We need the floor of a sealed inverter housing that hangs outdoors near the sea, IP66. x counts from the housing's middle, y from the cover's face. The floor fills the gap between front rim (y 7.74), back plate (y 176.96) and the wall's ends (x ±338).

Through it pass:
- 20 string connectors, M12 with side flats 11 mm apart: x -300 to -140 every 40, y 50 to 155 every 35
- vent M12 at (292, 140)
- grid base, pushed up from below: sleeves 26 × 9 mm at x 109 to 241 every 33, y 110.5, with nuts reaching y 116; 8 mm bosses at y 47
- cable duct, 24 mm, at (-1, 77.5)

Screwed on from below:
- feet, M6: x ±327, y 54, 106, 158
- grid base, M5: x 75 and 275, y 26; x 92 and 258, y 46 and 162
- data base, M4: x -81 and 11, y 44.5 and 110.5

An M6 earth stud stands at (290, 34). Yearly need: 20,000.

Strings, grid and data all come in through this plate, so the work is in the holes. It is a flat blank of 676 × 169.2 mm in 3.04 mm sheet. At 20,000 a year a die pays, and one stroke pierces all the holes in fixed relation to each other.

5052 welds well and stands sea air. Welding all four edges leaves no joint there that needs a gasket.

- The connector holes are 12.3 mm with flats 11.3 mm apart, so a connector cannot turn while its nut is tightened.
- The sleeve slots are 27 × 13 mm. Their rear edge lies at y 117, 1 mm behind the nuts. A slot with only 0.5 mm round the sleeve would end at y 115.5 and catch them.
- The holes for feet and bases are 8.7, 6.4 and 5.4 mm and take pressed-in blind nuts, so no thread opens into the dry room.
- The feet's bolts sit 11 mm from the end seams, close to the side wall, which stiffens the floor.

The model, in CadQuery:

```python
"""Housing floor."""

import cadquery as cq

SIDES = (-1, 1)


def grid(xs, ys):
    return [(x, y) for y in ys for x in xs]


def row(middle, pitch, count):
    return [middle + pitch * (k - (count - 1) / 2) for k in range(count)]


def corners(width, height, middle=(0, 0)):
    return grid(row(middle[0], width, 2), row(middle[1], height, 2))


def shifted(spots, by, sign=1):
    return [(x + sign * by[0], y + sign * by[1]) for x, y in spots]


SHEET = 1.9
PLATE = 3.04
CAST = 3
CLINCH = {4: (5.4, 7.9, 2), 5: (6.4, 8.7, 2), 6: (8.7, 11, 4)}  # hole, body, height
DIMPLE_DEPTH = 2.8
BACK_Y = 180
RIM_Y = SHEET + DIMPLE_DEPTH
WALL_Y, INNER_Y = RIM_Y + PLATE, BACK_Y - PLATE
FLOOR_W = 676
BOND_STUD_AT = (290, 34)
BREATHER_AT = (292, 140)
FOOT_X = 369
FOOT_Y = 32
FOOT_BOLTS = grid([42], row(74, 52, 3))
TRACKERS = 5
PV_X, PV_Y = row(-220, 40, TRACKERS), row(102.5, 35, 4)
PV_FEMALES, PV_MALES = grid(PV_X, PV_Y[:2]), grid(PV_X, PV_Y[2:])
PV_THREAD = 12
PV_FLATS = 11
AC_AT = (175, 104)
AC_EARS = grid(row(0, 200, 2), [-78])
AC_BASE_SCREWS = AC_EARS + corners(166, 116)
POLE_PITCH = 33
POLES = row(0, POLE_PITCH, 5)  # PE, N, L1, L2, L3
BAR_W = 20
BAR_Y = 5
BAR_TOE = 62
TOE_BOSS = (8, 9)
TOE_SCREWS = grid(POLES, [BAR_Y - BAR_TOE])
COMMS_AT = (-35, 77.5)
COMMS_BASE_SCREWS = corners(92, 66)
COMMS_DUCT_AT = (34, 0)
COMMS_DUCT_D = 24
GLAND_PLAY = 0.3

FOOT_NUTS = [(side * (FOOT_X - x), FOOT_Y + y) for side in SIDES for x, y in FOOT_BOLTS]
AC_NUTS, COMMS_NUTS = shifted(AC_BASE_SCREWS, AC_AT), shifted(COMMS_BASE_SCREWS, COMMS_AT)
SLEEVES, SLEEVE = grid(POLES, [BAR_Y + PLATE / 2]), (BAR_W + 2 * CAST, PLATE + 2 * CAST)


def cylinders(diameter, spots):
    return cq.Workplane("XY").pushPoints(spots).circle(diameter / 2).extrude(PLATE)


def blocks(width, height, spots):
    return cq.Workplane("XY").pushPoints(spots).rect(width, height).extrude(PLATE)


def pv_shanks(play, spots):
    return cylinders(PV_THREAD + play, spots).intersect(
        blocks(PV_FLATS + play, 2 * PV_THREAD, spots)
    )


holes = [
    (PV_THREAD + GLAND_PLAY, [BREATHER_AT]),
    (CLINCH[6][0], FOOT_NUTS),
    (CLINCH[5][0], AC_NUTS),
    (CLINCH[4][0], COMMS_NUTS),
    (6, [BOND_STUD_AT]),
    (COMMS_DUCT_D + 1, shifted([COMMS_DUCT_AT], COMMS_AT)),
    (TOE_BOSS[0] + 2, shifted(TOE_SCREWS, AC_AT)),
]
floor = blocks(FLOOR_W, INNER_Y - WALL_Y, [(0, (WALL_Y + INNER_Y) / 2)])
for diameter, spots in holes:
    floor = floor.cut(cylinders(diameter, spots))
floor = floor.cut(pv_shanks(GLAND_PLAY, PV_FEMALES + PV_MALES))
floor = floor.cut(
    blocks(SLEEVE[0] + 1, SLEEVE[1] + 4, shifted(SLEEVES, AC_AT)).edges("|Z").fillet(2)
)

result = floor
```
